If a linear motor runs away, a rubbery buffer on the rear of its shaft hits the housing, and this part has to back that buffer and pass about 14 kN to the shaft. Taking the shaft's end face as datum, the shaft is 24.75 mm across there, the buffer (38 mm outside, 24 mm inside) begins 3 mm ahead of it, and a 1/2-20 thread on the axis runs from 2.5 to 17 mm deep for a button-head screw 19 mm long with a 22.2 mm head. The part travels with the shaft, so its weight counts; a cable fitting starts 30 mm from the axis, the machine is washed down, and 1,000 are needed a year.

A clamp would rely on friction, so the collar is a cup that sits on the shaft's end face and is held by the screw. It is turned from 6061-T6 for low weight and anodised against washing.

The cup is 3 mm deep and 24.9 mm in bore: it slips over the shaft with 0.15 mm play, centres the collar and ends where the buffer begins. The 38 mm rim backs the buffer nearly to its edge and passes the cable fitting with 11 mm to spare.

The floor is 5 mm thick, so 19 − 5 − 2.5 = 11.5 mm of screw is in the thread and its tip stays off the bottom. Round the screw's head the shear is 14,000 / (π × 22.2 × 5) = 40 MPa. The floor also dishes in a crash, which a test must check. A 30 mm boss carries the head, and the 13.5 mm hole clears the screw.

CAD program (OpenSCAD, mm):

```openscad
// Collar. Its floor lies on the shaft's end at z = 0; the cup centres it and backs the buffer.

$fn = 96;

collar_d = 38;
collar_chamfer = 0.5;
collar_cup = 3;
collar_bore = 24.9;
collar_floor = 5;
collar_boss_d = 30;
collar_hole_d = 13.5;

rim = collar_d / 2;
boss = collar_boss_d / 2;
bore = collar_bore / 2;
hole = collar_hole_d / 2;
edge = collar_chamfer;

// A half section from (radius, z) corners, revolved about z.
module turned(outline) {
    rotate_extrude() polygon(outline);
}

turned([
    [hole, 0], [bore, 0],
    [bore, edge - collar_cup], [bore + edge, -collar_cup],
    [rim - edge, -collar_cup], [rim, edge - collar_cup],
    [rim, 0], [rim - edge, edge],
    [boss, edge], [boss, collar_floor - edge],
    [boss - edge, collar_floor], [hole, collar_floor]
]);
```
